Silicone tube is pinched shut by eight of these in each dispensing pump, which makes 2,400 a year. Each turns on two 683 bearings, 7 mm outside and 3 mm wide, round an axle 4 mm thick between them; the axles stand on an 18.5 mm radius about the rotor's axis, between flanges 15 mm apart, and the track's radius is 26.1 mm, of which the tube needs a 2.6 mm gap. The widest tube flattens to 13.3 mm, a hard lump can put the springs' whole 254 N on one roller, and a leaking tube or a wipe with 70 % ethanol can wet it.

The gap settles the diameter: 26.1 − 2.6 − 18.5 = 5 mm of radius, so 10 mm. A length of 13.9 mm covers the 13.3 mm flattened tube and leaves 0.55 mm to each flange.

A plain round sleeve in this number is turned from bar. Stainless 303 machines easily and, passivated, stands ethanol without a coating that the tube could wear off.

Each end has a seat 6.99 mm across and 3 mm deep. The 7 mm bearing presses in with 0.01 mm of interference and lies flush. Between the seats the bore is 6 mm: its 0.5 mm shoulders stop the bearings by their outer rings only, and the roller turns clear of the axle by 1 mm all round.

The wall over the bearings is 1.5 mm. With 254 N at mid-length, the 6 mm bore section bends at 254 × 10.9 / 4 / 85.5 = 8 MPa. Both outer edges are chamfered 0.3 mm, so that they do not cut the tube.

The model, in build123d:

```python
"""Roller."""

from build123d import *

ROLLER_D = 10
ROLLER_L = 13.9
SMALL_BEARING = (3, 4.3, 7, 3)
ROLLER_SEAT_D = 6.99


def turned(*outline):
    """A round piece from its (radius, z) outline."""
    with BuildPart() as piece:
        with BuildSketch(Plane.XZ):
            Polygon(*outline, align=None)
        revolve(axis=Axis.Z)
    return piece.part


r, seat, deep = ROLLER_D / 2, ROLLER_SEAT_D / 2, SMALL_BEARING[3]

result = turned((seat, 0), (r - 0.3, 0), (r, 0.3), (r, ROLLER_L - 0.3), (r - 0.3, ROLLER_L), (seat, ROLLER_L),
              (seat, ROLLER_L - deep), (3, ROLLER_L - deep), (3, deep), (seat, deep))
```
